- Running surface of a drive wheel on an indoor warehouse robot.
- Sits on a steel rim 184 mm in diameter and 50 mm wide, with a plain cylindrical face.
- The wheel's axle must run 100 mm above the floor.
- Load: up to 2.3 kN on the wheel at up to 1.5 m/s, with 60 Nm peak torque either way.
- The robot also turns on the spot, so the surface scrubs sideways.
- Floor: dry, smooth concrete, which must not be marked. Friction of 0.4 is needed for braking.
- 800 a year.

The rim and the axle height leave a ring 8 mm thick, 200 mm outside. It has to grip, resist scrubbing and never creep on the rim.

I choose TPU, which is tough against abrasion, and injection-mould it round the finished hub standing in the mould. The bond then carries the torque: 60 Nm at 92 mm radius is 650 N, spread over π × 184 × 50 = 28,900 mm², or 0.02 MPa. No grooves or keys are needed in the rim, which is left bare, blasted and primed for the bond.

The tread covers the full 50 mm width, to keep floor pressure low. Both outer edges are rounded at 4 mm, so that they do not tear when the wheel scrubs in a turn. The running face is plain, as the floor is dry. Friction on dusty concrete still has to be tested.

CAD program (CadQuery, mm):

```python
"""Tread."""

import cadquery as cq

WHEEL_D = 200
WHEEL_W = 50
TREAD_T = 8

HUB_D = WHEEL_D - 2 * TREAD_T

result = (
    cq.Workplane("XY")
    .circle(WHEEL_D / 2)
    .extrude(WHEEL_W)
    .edges("%CIRCLE")
    .fillet(4)
    .faces(">Z")
    .workplane(origin=(0, 0, WHEEL_W))
    .hole(HUB_D)
)
```
